We need a cover for a small relief valve that stands in the open on top of a transformer. It keeps rain and snow out, lets vented oil and gas escape, holds down the valve's spring and comes off by hand for topping up.

The valve's head ends in a flat rim; measure downward from there. An M45 x 1.5 outside thread takes the first 10 mm. Then comes a 42 mm neck down to 25 mm, which slopes out to a 50 mm body at 30 mm. Six vent holes of 8 mm pierce the neck, centred 16 mm down.

The spring, 16 mm across, pushes up with 15 N, and with about 21 N when the valve is open. The valve disc must stop level with the rim. One per transformer, 600 a year.

Rain falls and blows, but seldom climbs, so the hood is closed on top and open only downward. Its skirt reaches 27 mm below the rim, 7 mm past the lowest edge of the vents. The skirt's 51 mm bore leaves a ring-shaped outlet over the sloping shoulder of about 350 mm², more than the 302 mm² of the six vents, so it does not throttle them.

The flat ceiling, 3 mm thick, rests on the rim. That fixes the spring's length and stops the disc where it should. The thread's full part is 6.5 mm long, some four turns, which is ample for 21 N and quick to undo. At 55 mm across, the hood fills a hand.

I turn it from 6061-T6 bar in one piece. The top edge is rounded by 4 mm, and it is painted white.

The part in CadQuery (millimetres):

```python
"""Relief hood.

Heights count upward from the top of the transformer's cover; the rim of the valve's head is at 308.
"""

import cadquery as cq

GAUGE_TOP = 311
GAUGE_PITCH = 1.5  # of the M45 thread
HOOD_D, HOOD_Z, HOOD_T, HOOD_R = 55, 281, 3, 4
HOOD_M, HOOD_BORE, HOOD_THREAD_Z, HEAD_TOP = 45, 51, 299, GAUGE_TOP - HOOD_T  # its skirt hangs over the vents and is open only downward
EDGE = 1
UNDERCUT_W = {1.5: 2.5, 2: 4}
UNDERCUT_IN = 0.5


def inner_thread(m, pitch, floor, mouth):
    """The corners of a thread in a bore, from the relief at its floor down to its mouth."""
    groove, low = (m + UNDERCUT_IN) / 2, floor - UNDERCUT_W[pitch]
    return (groove, floor), (groove, low), (m / 2, low), (m / 2, mouth)


r, skirt = HOOD_D / 2, HOOD_BORE / 2

result = (
    cq.Workplane("XZ")
    .polyline([
        (r, HOOD_Z), (r, GAUGE_TOP), (0, GAUGE_TOP), (0, HEAD_TOP),
        *inner_thread(HOOD_M, GAUGE_PITCH, HEAD_TOP, HOOD_THREAD_Z),
        (skirt, HOOD_THREAD_Z), (skirt, HOOD_Z),
    ])
    .close()
    .revolve(360, (0, 0, 0), (0, 1, 0))
    .faces(">Z").edges().fillet(HOOD_R)
    .faces("<Z").edges(cq.selectors.RadiusNthSelector(-1)).fillet(EDGE)
)
```
